A servo rotor that runs at 6,000 rpm is balanced by taking metal off at both ends. This part supplies that metal, one at each end of the rotor core.

- Shaft seat: 15 r6 steel, 15.023 to 15.034 mm. It runs on 2 mm past the core at the rear. At the front a 19.5 mm collar is placed to suit this part.
- Core: 20.4 mm across, with magnets round it out to 25.9 mm. Their flux must not be short-circuited at the ends.
- The rotor slides in through a 27 mm bore.
- It must stay tight with the rotor 90 K above room temperature.
- Both go on from the shaft's rear end.
- 100,000 a year, two a motor.

A steel ring across the magnets' ends would lead flux round the air gap, so the metal has to be non-magnetic. Brass C360 is dense, which gives more correction per cut, and it turns fast from tube.

The ring is 25 mm across, so its metal sits far out, where a small cut corrects most, and it still clears the 27 mm bore by 1 mm all round. At 1.5 mm thick it fits on the 2 mm of seat left behind the core.

Brass grows more than steel: 15 × 9 × 10⁻⁶ × 90 = 0.012 mm on the bore. It is therefore 14.98 H7, which is at least 0.025 mm tight when cold and keeps about half of that when hot. One end of the bore has an edge break of 0.3 mm; that end goes on first and starts the ring on the seat.

The part in CadQuery (millimetres):

```python
"""Balancing ring."""

import cadquery as cq

EDGE = 0.3  # edge break and lead-in
CORE_PRESS, RING_PRESS = 0.03, 0.05  # the core's reamed bore is H7 on an r6 seat; the brass rings are tighter, since they grow more than the shaft when hot
CORE_SEAT_D = 15
RING_D, RING_T = 25, 1.5
RING_BORE = CORE_SEAT_D + CORE_PRESS - RING_PRESS

result = (
    cq.Workplane("XY")
    .circle(RING_D / 2)
    .circle(RING_BORE / 2)
    .extrude(RING_T)
    .faces(">Z")
    .edges()
    .chamfer(EDGE)
)
```
